This is the right half of a toy ant's glossy pink skin: head, thorax, waist and abdomen. Cats will bite and drop it. We need 200,000 a year, unpainted, from a mould without slides.

Datum: ground at mid-length; x rearward, y right, z up, mm. The whole ant may be 75 long and 35 wide.

- The left half meets it at y 0. Three blades, 1 thick, reach 1.6 across at (x, z) −26.6, 20.4; 6, 27; 24.3, 18.6, pointing at the wall 133°, 90° and 55° up from +x. Two 1.1 pins reach 1.5 at −30.5, 27.7 and −18.1, 35.
- The chassis closes the belly, z 8.2 to 9.4, x −27 to 24.3, up to 10.2 from the centre. Above its edge a slot, z 9.4 to 10.8, is free for holding the shell at x −24.2, 14.3 and 18.
- An antenna's 1 mm square shank, 1.15 long, enters at (−23.8, 4.2, 37.3), leaning 17° forward and 50° outward, between a 1.5 bulb and a 2.3 inner head.

The flank tucks in below its widest line and the belly turns further in to meet the chassis. A skin pulled upward would trap its core, so this half opens sideways, from the centre plane. It is injection moulded in pink ABS with 1.2 mm walls, and the gloss comes from the cavity.

Three lugs, 1.2 mm high at the tip, enter the 1.4 mm slot and are cemented there. Their noses are bevelled 0.4 mm above and below to find it. The core must slide some 4 mm along them and would drag on straight sides, so they have 0.6° of draft all round, which makes them less than 0.1 mm higher within the slot and still clears it. The belly opening leaves the chassis 0.15 mm of play.

Along the seam, pairs of ribs 1.2 mm apart form forks for the 1 mm blades, and 1.3 mm sockets take the head's pins. They align the edges while the cement sets.

They must not mark the gloss. On a 1.2 mm skin, glossy ABS shows sinks over anything much above 60% of the wall, or 0.7 mm. Ribs as thick as the 1 mm blades would show, so these are 0.55 mm at the seam and, with their draft, just under 0.7 mm at their deepest. Bosses with solid ends would be worse, so they are 2.5 mm tubes, and their sockets run on 0.3 mm into the skin, which leaves 0.9 mm of it. Sockets that stopped at its inner face would be too shallow for the front pin, where the head curves in. Lugs 1.2 mm wide would show as well; these are 0.6 mm at the tip and 0.7 mm at the skin, but keep their height in the slot; three sections of 0.8 mm², at some 24 MPa, still bear over 50 N in shear.

The antenna's hole is 1.1 mm square, so the shank can't turn. It leans far enough outward for cavity and core to form it between them, and its two seats flare at 45° to release.

The model, in CadQuery:

```python
"""Right shell."""

import math
import cadquery as cq

WALL = 1.2
THORAX = ((-20.5, 13.9), -8, ((-10.7, 0), (-8.5, 6.7), (-5, 10.3), (0, 13), (4, 13.4), (8, 11.1), (10.6, 0)))
WAIST = ((-7.8, 12.2), 0, ((-7.8, 0), (-6, 5.8), (-2.8, 9), (0.2, 10), (3.3, 7.3), (4.7, 0)))
ABDOMEN = ((0, 13.8), 1.7, ((-12, 0), (-10.5, 4.8), (-7, 9.1), (-1, 13.3), (6.3, 15), (13, 13.9), (19, 10.5), (25, 6.3), (29.5, 3.4), (31.8, 1.8), (32.5, 0)))
HEAD = ((-24.2, 30.9), 34, ((-9.25, 0), (-7.5, 3.5), (-4, 6.1), (1, 7.1), (6, 5.9), (9.4, 0)))
HALF_WIDTH = max(radius for along, radius in ABDOMEN[2])
BELLY_Z = 8  # the flat underside, at the seam
BELLY_EDGE = 1.1  # radius round the underside
WAIST_BLEND, NECK_BLEND = 1.2, 0.4  # radii in the creases between the lobes
NECK_AT, NECK_TILT, NECK_THROAT = (-21.9, 25.2), 22, (4.9, 4)  # the throat's half length and half width
DRAFT = 1
RIB_DRAFT = 0.6
SLIP = 0.1  # the play, a side, of pieces that are set into each other
GAP = 0.2  # between the leg strip and the inner cover above it
BLADES = ((-26.6, 20.4, 133), (6, 27, 90), (24.3, 18.6, 55))  # x, z, and the way to the wall, from +x toward +z
BLADE_DEPTH = 1.8
HEAD_PINS = ((-30.5, 27.7), (-18.1, 35))  # x, z
SOCKET_D, SOCKET_SKIN, SOCKET_BOSS_D = 1.3, 0.9, 2.5  # the sockets run on until this much skin is left, so that no solid end sinks the gloss
ANTENNA_ROOT = (-23.8, 4.2, 37.3)  # the middle of its bulb, on the seat
SHANK_FORWARD, SHANK_OUTWARD = 17, 50  # the shank's lean from upright: cavity and core both reach into its hole, with no slide
BULB_D = 1.5
SHANK_W, SHANK_LENGTH, SHANK_PLAY = 1, 1.15, 0.05  # it is square, and keeps the stalk from turning
STAKE_D = 2.3
SEAT_FLARE = 45  # the shallow seats for bulb and head flare, so that they leave the mould
STRIP_T = 1.2  # the rubber leg strip, which lies on the chassis
FLOOR_Z = 9.4  # the chassis's upper face, and the bottom of the lugs' slot
CHASSIS_OUTLINE = ((-27, 0), (-26.7, 3.9), (-23, 9.3), (-13.4, 9.3), (-12.5, 5.1), (-9.5, 5.1), (-6, 6.8), (-2.1, 10.2), (14, 10.2), (22.8, 3), (24.1, 1.3), (24.3, 0))
CHASSIS_CORNER = 0.6
CHASSIS_PLAY = 0.15
BLADE_T, TINE_T = 1, 0.55  # the left shell's blades, and the ribs beside them at the seam, which draft thickens to 0.7 at the skin
LUGS = ((-24.2, 5), (14.3, 7.2), (18, 4.4))  # x, and y of the tip
LUG_W, LUG_NOSE = 0.6, 0.4  # the width is at the tip, and grows to 0.7 at the skin; the nose is bevelled above and below, and finds the slot from 0.5 too high or too low
DECK_Z = FLOOR_Z + STRIP_T + GAP  # the inner cover's underside, and the top of the lugs' slot
SEAM = cq.Plane(origin=(0, 0, 0), xDir=(1, 0, 0), normal=(0, 1, 0))  # its y is the product's -z


def half_space(place, way=1):
    """The room above a place's xy plane, or below it where way is -1."""
    return cq.Workplane(cq.Plane(place)).rect(200, 200).extrude(way * 100)


def lobe(shape, inset=0):
    """The right half of a lobe, or of the room that lies inset under its skin."""
    (x, z), tilt, points = shape
    lean = math.radians(tilt)
    plane = cq.Plane(origin=(x, 0, z), xDir=(math.cos(lean), 0, math.sin(lean)), normal=(0, -1, 0))
    if inset:
        skin = cq.Edge.makeSpline(
            [cq.Vector(*point) for point in points],
            tangents=[cq.Vector(0, 1), cq.Vector(0, -1)],
            scale=False,
        )
        steps = [(1 - math.cos(math.pi * k / 24)) / 2 for k in range(25)]
        places = [(skin.positionAt(s), skin.tangentAt(s)) for s in steps]
        points = [(at.x + along.y * inset, at.y - along.x * inset) for at, along in places]
    return (
        cq.Workplane(plane)
        .spline(points, tangents=[(0, 1), (0, -1)], scale=False)
        .close()
        .revolve(180, (0, 0), (-1, 0))
    )


def plan(half_outline, corner, grow):
    """A symmetric outline with round corners, from its right half."""
    points = [(x, -y) for x, y in half_outline] + list(half_outline[-2:0:-1])
    outline = cq.Face.makeFromWires(cq.Wire.makePolygon([cq.Vector(*point) for point in points], close=True))
    outline = outline.fillet2D(corner, [v for v in outline.Vertices() if abs(v.Y) > 1e-6])
    return outline.outerWire().offset2D(grow)[0]


def is_crease(edge):
    """Whether an edge leaves the centre plane: where two lobes meet, or a lobe meets the belly."""
    return edge.positionAt(0.5).y > WALL


def shank_place(side):
    """Where an antenna's hole lies, with z along it; side is 1 for the right and -1 for the left."""
    x, y, z = ANTENNA_ROOT
    return (
        cq.Location((x, side * y, z))
        * cq.Location((0, 0, 0), (0, 1, 0), -SHANK_FORWARD)
        * cq.Location((0, 0, 0), (1, 0, 0), -side * SHANK_OUTWARD)
    )


def body_form(inset=0):
    """The right half of the ant, with its flat belly, or of the room that lies inset under its skin."""
    head = lobe(HEAD, inset)
    if inset == WALL:  # a flat for the antenna's staked head
        head = head.intersect(half_space(shank_place(1) * cq.Location((0, 0, -SHANK_LENGTH)), -1))
    form = lobe(THORAX, inset).union(lobe(WAIST, inset)).union(lobe(ABDOMEN, inset))
    form = form.edges().filter(is_crease).fillet(WAIST_BLEND + inset / 2)
    form = form.intersect(half_space(cq.Location((0, 0, BELLY_Z + inset), (1, 0, 0), DRAFT)))
    if not inset:
        form = form.faces("%PLANE").faces("<Z").edges().filter(is_crease).fillet(BELLY_EDGE)
    form = form.union(head)
    if inset:  # the neck is hollow
        length, width = [half - inset for half in NECK_THROAT]
        neck = (
            cq.Workplane(cq.Plane(cq.Location((NECK_AT[0], 0, NECK_AT[1]), (0, 1, 0), -NECK_TILT)))
            .ellipseArc(length, width, 0, 180, startAtCurrent=False)
            .close()
            .extrude(2 * WALL, both=True)
        )
        return form.union(neck)
    return form.edges().filter(is_crease).edges(">Z").fillet(NECK_BLEND)


def belly_opening(bottom):
    """The room for the chassis, up to the drafted underside of the lugs."""
    innermost = min(tip for x, tip in LUGS)
    return (
        cq.Workplane("XY")
        .add(plan(CHASSIS_OUTLINE, CHASSIS_CORNER, CHASSIS_PLAY))
        .toPending()
        .extrude(DECK_Z - bottom)
        .translate((0, 0, bottom))
        .intersect(half_space(cq.Location((0, innermost, FLOOR_Z + SLIP), (1, 0, 0), -RIB_DRAFT), -1))
    )


def antenna_hole():
    """The square hole for the right antenna's shank, between a seat for the bulb and one for the staked head."""
    hole = cq.Workplane("XY").rect(SHANK_W + 2 * SHANK_PLAY, SHANK_W + 2 * SHANK_PLAY).extrude(-SHANK_LENGTH)
    flare = WALL / 2 * math.tan(math.radians(SEAT_FLARE))
    for seat, z, diameter in (("XY", 0, BULB_D), ("YX", -SHANK_LENGTH, STAKE_D)):
        hole = hole.union(
            cq.Workplane(seat, origin=(0, 0, z))
            .circle(diameter / 2 + SLIP)
            .workplane(offset=WALL / 2)
            .circle(diameter / 2 + SLIP + flare)
            .loft()
        )
    return cq.Workplane(obj=hole.val().moved(shank_place(1)))


def blade_places():
    """The middle of each blade on the seam, with x toward the wall and z into the right shell."""
    return [
        cq.Plane(
            origin=(x, 0, z),
            xDir=(math.cos(math.radians(angle)), 0, math.sin(math.radians(angle))),
            normal=(0, 1, 0),
        )
        for x, z, angle in BLADES
    ]


def pins(diameter, taper):
    """A drafted round for each of the head's pins, from the seam into the right shell."""
    return (
        cq.Workplane(SEAM)
        .pushPoints([(x, -z) for x, z in HEAD_PINS])
        .circle(diameter / 2)
        .extrude(HALF_WIDTH, taper=taper)
    )


def rib(base, length, width):
    """A sharp-cornered rib that stands centred on a workplane, and thickens with the draft toward the skin."""
    growth = 2 * HALF_WIDTH * math.tan(math.radians(RIB_DRAFT))
    return (
        base.rect(length, width)
        .workplane(offset=HALF_WIDTH)
        .rect(length + growth, width + growth)
        .loft()
    )


def body_half(rib_offsets, boss_d):
    """What the two shells share, drawn as the right one, with ribs at these offsets from each blade's middle and a boss for each pin."""
    opening = belly_opening(BELLY_Z - 1)
    ribs = pins(boss_d, -RIB_DRAFT)
    lug_height = DECK_Z - BELLY_Z
    for x, tip in LUGS:
        base = cq.Workplane(SEAM).workplane(offset=tip).center(x, lug_height / 2 - (DECK_Z - SLIP))
        lug = rib(base, LUG_W, lug_height).cut(opening)
        ribs = ribs.union(lug.faces("<Y").edges("|X").chamfer(LUG_NOSE))
    for place in blade_places():
        for across in rib_offsets:
            base = cq.Workplane(place).center(BLADE_DEPTH / 2, across)
            ribs = ribs.union(rib(base, 2 * BLADE_DEPTH, TINE_T))
    ribs = ribs.intersect(body_form(WALL / 2))
    return body_form().cut(body_form(WALL)).cut(opening).union(ribs).cut(antenna_hole())


tine = (BLADE_T + TINE_T) / 2 + SLIP
sockets = pins(SOCKET_D, RIB_DRAFT).intersect(lobe(HEAD, SOCKET_SKIN))  # their ends follow the curve of the head

result = body_half((-tine, tine), SOCKET_BOSS_D).cut(sockets)
```
